Each lamp bar under our drone's propellers needs a cooler that also closes the bar's top. Four bars an aircraft make 600 coolers a year.

Datum: the bar's middle, on its tilt axis, x along the bar, z up. The housing below is open at z 0 and takes a part 206 mm long and 30 mm wide. It has screw bosses at x -96, 0 and 96, y ±9, for 2.2 mm screws with 4 mm heads, which come from above, each on a 4.2 mm seal that lies at z 10.2. Six emitters, 15.8 mm square and 1 mm thick, lie at x ±16, ±48 and ±80. Their fronts must be level with z 0, where a circuit board presses them home.

The bar takes 150 W, and about half becomes heat. Propeller wash of some 7 m/s blows down on both ends, but the stretch from x -49 to 33 lies outside it. The blades pass 50 mm above the axis. Grams count, and it rains.

About 75 W must leave a bar of 206 × 30 mm, so surface is everything. I mill the part from 6061-T6 bar: the emitters need flat, exact seats, and fins this thin suit a cutter. It's then anodised against rain.

The base is 8 mm thick, with six round pockets, 23 mm wide and 1 mm deep. A square emitter of 22.3 mm across its corners drops in and lies level with the face, with only thermal paste between it and the metal.

Above stand crosswise fins, 1.6 mm thick, with 36 gaps of 3.4 mm that open upward and to both sides. Only 124 of the 206 mm lie in the wash. The 19 fins there are 20 mm high, which puts 0.0297 m² in the wash. At 50 W/m²K there, that means a mean rise near 50 K if the middle sheds next to nothing itself. The middle gets less air and will run hotter, which must be tested. Fins of 10 mm on a 3 mm base would have only 0.0167 m² in the wash and rise by near 90 K. In air of 30 °C even the ends would reach some 120 °C, while emitters of this kind commonly bear about 105 °C at the back, so that part would be at least 15 K too hot at full power. Outside the wash, height would add grams and little cooling, so the other fins end at z 13, level with the solid parts for the screws.

The base is that thick for the emitters at x ±16, whose heat must run along it to reach the wash. Reckoned along the bar, at 167 W/mK and with no cooling in the middle, the one at x -16 would rise by 96 K over a 3 mm base even with the 20 mm fins: 73 K where the wash begins, and 23 K to drive some 9 W the 33 mm to there. Over 8 mm it's 61 and 7 K, so 68 K, or 98 °C in air of 30 °C, 7 K under what they commonly bear. Against 10 mm fins on a 3 mm base, all this costs some 87 g a bar, or 0.35 kg an aircraft, which its flying weight must allow for. The fins' corners swing 31.8 mm from the axis, well under the blades.

At both ends and in the middle the metal stays solid for the six screws, whose heads sit in 4.5 mm counterbores.

CAD program (build123d, mm):

```python
"""Lamp heat sink."""

from build123d import *

LAMP_L = 206
LAMP_W = 30
LAMP_H = 26
SINK_BASE, FIN_PITCH, FIN_GAP, FIRST_GAP, FIN_GAPS = 8, 5, 3.4, 5.2, 18
WASH_X, WASH_FIN_TOP = [(-90.2, -50.2), (35.2, 90.2)], 28  # taller fins in the propellers' wash; each stretch ends in the middle of a gap
LEDS = 6
LED_PITCH = 32
LED_T = 1
LED_POCKET_D = 23
LAMP_SCREWS, LAMP_SCREW_Z = [(x, y) for x in (-96, 0, 96) for y in (-9, 9)], 10.2
Z = Vector(0, 0, 1)
CUT, FROM_BASE = Mode.SUBTRACT, (Align.CENTER, Align.CENTER, Align.MIN)


def span(half, middle=0):
    return (middle - half, middle + half)


def block(x, y, z, mode=Mode.ADD):
    with Locations((sum(x) / 2, sum(y) / 2, sum(z) / 2)):
        Box(abs(x[1] - x[0]), abs(y[1] - y[0]), abs(z[1] - z[0]), mode=mode)


def rod(starts, way, d, mode=Mode.ADD):
    with Locations(*[Plane(origin=p, z_dir=way) for p in starts]):
        Cylinder(d / 2, way.length, align=FROM_BASE, mode=mode)


def hole(starts, way, d):
    rod(starts, way, d, CUT)


def at(points, z):
    return [(x, y, z) for x, y in points]


FIN_GAPS_X = [s * (FIRST_GAP + FIN_PITCH * k) for s in (-1, 1) for k in range(FIN_GAPS)]
LEDS_X = [(k - (LEDS - 1) / 2) * LED_PITCH for k in range(LEDS)]

with BuildPart() as sink:
    block(span(LAMP_L / 2), span(LAMP_W / 2), (0, LAMP_H / 2))
    for x in WASH_X:
        block(x, span(LAMP_W / 2), (SINK_BASE, WASH_FIN_TOP))
    with Locations(*[(x, 0, SINK_BASE) for x in FIN_GAPS_X]):
        Box(FIN_GAP, LAMP_W, LAMP_H, align=FROM_BASE, mode=CUT)
    hole([(x, 0, 0) for x in LEDS_X], Z * LED_T, LED_POCKET_D)
    hole(at(LAMP_SCREWS, 0), Z * LAMP_H, 2.5)
    hole(at(LAMP_SCREWS, LAMP_SCREW_Z), Z * LAMP_H, 4.5)

result = sink.part
```
